A sealed laser source in a marking machine gives off 34 W and must stay below 50 °C in a 30 °C room. I need the part that passes this heat to the air.

It sits on the source's lid, 48 wide and 140 long. From the lid's middle, x right and y back, the lid has M3 threads at x ±16, y -65.5 and 56.5. A fan with a 57 mm mouth blows down from above, centred at x 2.7, y -35. It hangs on a sheet shroud whose roof is 41 above the lid. The shroud screws to this part's flanks with M3 at y ±50, 3 up. Behind, at y 70, an air duct is held by M3 at x -20.3 and 25.7, also 3 up, and all air leaves there.

There is room from x -40 to 39, shared with the shroud and its screw heads. The head rides on a lift, so weight counts. We need 2,000 a year.

With 34 W to lose and only 41 mm of height, the part needs many thin fins. They are skived from an extruded 6063 bar: 19 fins, 0.7 thick, 34 high, at a pitch of 3.5. Skived fins stay one piece with the foot, so the heat crosses no joint. The shroud's walls lie against the two outermost fins, so the air runs only in the 18 gaps. Their sides give 18 x 2 x 34 x 122 = 149,000 mm², or 0.15 m².

The fins run front to back, toward the only outlet. They cover 63.7 across, wider than the lid, so they reach past the fan's 57 mm mouth on both sides. Their tops end 1 mm under the shroud's roof, and little air can slip over them.

The foot is 6 thick, which gives room for the M3 threads in its flanks and rear end. The fins stand in two banks, 113 and 9 long. The bare strips before and between them are 9 wide, so the lid's screws and their 5.5 mm heads go in from above. The underside is faced flat for the lid.

The model, in CadQuery:

```python
"""Heat sink. Its origin is the middle of its underside, 2.7 to the right of the lid's middle."""

import cadquery as cq

BEAM_X = -12
LASER_X = BEAM_X - 0.7  # middle of the source's lid, across the machine
LASER_L = 140
SINK_X, SINK_T, SINK_REAR, FIN_T, FIN_PITCH, FIN_H, FINS = -10, 6, LASER_L / 2, 0.7, 3.5, 34, 19
FIN_BANKS = [(-61, 52), (61, SINK_REAR)]  # the screws stand before and between them
SINK_W = (FINS - 1) * FIN_PITCH + FIN_T
SINK_HOLES = [(x, y) for x in (-16, 16) for y in (-65.5, 56.5)]  # in the laser's lid
SHROUD_T, SHROUD_SCREW_Y = 1.5, (-50, 50)
PLENUM_T = 1.5
PLENUM_SCREW_X = (-23, 23)
SCREW_D, SCREW_L = 3, 8
PITCH = 0.5
CLEARANCE = 3.4
SPARE = 2  # in a blind hole, the pitches that the tap runs past the tip, and the drill past the tap
RIGHT = (1, 0, 0)
REAR = (0, 1, 0)
SIDES = (-1, 1)

# From the seat to the end of a blind thread.
THREAD_DEPTH = SCREW_L + SPARE * PITCH


def tapped_holes(seat, spots):
    """Blind threads under a seat plane, with the tap drill's extra depth."""
    points = [(spot, 0) for spot in spots]
    thread = cq.Workplane(seat).pushPoints(points).circle(SCREW_D / 2).extrude(-THREAD_DEPTH)
    drill = cq.Workplane(seat).pushPoints(points).circle((SCREW_D - PITCH) / 2).extrude(-THREAD_DEPTH - SPARE * PITCH)
    return thread.union(drill)


sink = cq.Workplane("XY").box(SINK_W, LASER_L, SINK_T, centered=(True, True, False))

for front, rear in FIN_BANKS:
    fins = (
        cq.Workplane("XY", origin=(0, (front + rear) / 2, SINK_T))
        .rarray(FIN_PITCH, 1, FINS, 1)
        .rect(FIN_T, rear - front)
        .extrude(FIN_H)
    )
    sink = sink.union(fins)

sink = sink.cut(
    cq.Workplane("XY", origin=(LASER_X - SINK_X, 0, 0))
    .pushPoints(SINK_HOLES)
    .circle(CLEARANCE / 2)
    .extrude(SINK_T)
)

for side in SIDES:
    seat = cq.Plane(origin=(side * (SINK_W / 2 + SHROUD_T), 0, SINK_T / 2), xDir=REAR, normal=(side, 0, 0))
    sink = sink.cut(tapped_holes(seat, SHROUD_SCREW_Y))

seat = cq.Plane(origin=(0, SINK_REAR + PLENUM_T, SINK_T / 2), xDir=RIGHT, normal=REAR)
sink = sink.cut(tapped_holes(seat, PLENUM_SCREW_X))

result = sink
```
